On a robot's turret an upright iron bracket, 37 mm thick at this place, ends in a vertical edge. A 44 mm cable conduit runs up along that edge, and this part keeps it there.

Take as datum the corner between the bracket's outer face and its edge, at mid-height of the seat.

- The conduit's axis is 22 mm out from the edge and 22 mm in from the outer face.
- Screws can enter only from the outer face. It has two M6 threads, 16 mm back from the edge and 17 mm above and below the datum.
- The milled seat reaches 32 mm back from the edge and is 66 mm high.
- The conduit is in place first, and the part comes on from in front of the edge.
- Load: 80 N from the swinging conduit, in any direction, with knocks in service.
- Dust and weld sparks. 400 a year.

Only one face takes screws, so the part is a hook. A flat foot lies on the seat, runs out past the edge, turns round the conduit and comes back behind it. The bracket's own edge closes the fourth side.

The inside is 44 mm each way, with 16 mm bend radii. The return stops 2 mm short of the edge's plane, 7 mm beyond the bracket's rear face. The conduit can't slip out through so small a gap, yet the open side still slides over it from the front.

The strap is 2 mm thick and 56 mm wide, which leaves 5 mm of seat above and below. The foot ends 28 mm back from the edge, 12 mm behind its two 6.6 mm holes.

The worst pull of 80 N slants outward and away from the edge. It acts 44.4 mm from the strap's middle at the screws, where the holes leave 43 mm of width: 80 x 44.4 / 28.5 mm³ = 125 MPa. Mild steel would carry that, but the free lip has nothing behind it, and spring steel comes back after a knock that would leave mild steel bent. It is laser-cut, bent, tumbled and painted.

CAD program (FreeCAD, mm):

```python
"""Nose clamp.

The origin is the datum: x runs back from the bracket's edge, y up, and z out of its outer face.
The sizes and screws of other parts come from the robot's common list and don't shape this one.
"""

import FreeCAD as App
import Part
from FreeCAD import Vector

CONDUIT_D = 44
CLEARANCES = {3: 3.4, 4: 4.5, 5: 5.5, 6: 6.6, 8: 9, 10: 11, 12: 13.5, 16: 17.5}
CLAMP_T = 2
NOSE_CORNER = 4
SCREW_SIZE, SCREW_SPOTS = 6, [(16, 17), (16, -17)]
STRAP_TOP = CONDUIT_D + CLAMP_T / 2
NOSE_LINE, NOSE_W = [(28, CLAMP_T / 2, 0), (-STRAP_TOP, CLAMP_T / 2, 16), (-STRAP_TOP, -STRAP_TOP, 16), (-2, -STRAP_TOP, 0)], 56

# The strip's middle line: x, z and the inner radius of each bend
(foot_x, foot_z, _), (back_x, _, bend), (_, top_z, _), (tip_x, _, _) = NOSE_LINE
half = CLAMP_T / 2
outer_x, inner_x = back_x - half, back_x + half

profile = [
    (foot_x, foot_z + half),
    (outer_x, foot_z + half),
    (outer_x, top_z - half),
    (tip_x, top_z - half),
    (tip_x, top_z + half),
    (inner_x, top_z + half),
    (inner_x, foot_z - half),
    (foot_x, foot_z - half),
]
points = [Vector(x, -NOSE_W / 2, z) for x, z in profile]
bent = Part.Face(Part.makePolygon(points + points[:1])).extrude(Vector(0, NOSE_W, 0))

# Bends, the inside first
for x, radius in ((inner_x, bend), (outer_x, bend + CLAMP_T)):
    edges = [e for e in bent.Edges if abs(e.Length - NOSE_W) < 1e-4 and abs(e.CenterOfMass.x - x) < 1e-4]
    bent = bent.makeFillet(radius, edges)

# Corners at both ends of the strip
bent = bent.makeFillet(NOSE_CORNER, [e for e in bent.Edges if abs(e.Length - CLAMP_T) < 1e-4])

# Screw holes
for x, y in SCREW_SPOTS:
    bent = bent.cut(Part.makeCylinder(CLEARANCES[SCREW_SIZE] / 2, 4 * CLAMP_T, Vector(x, y, -2 * CLAMP_T)))

result = bent
Part.show(result)
```
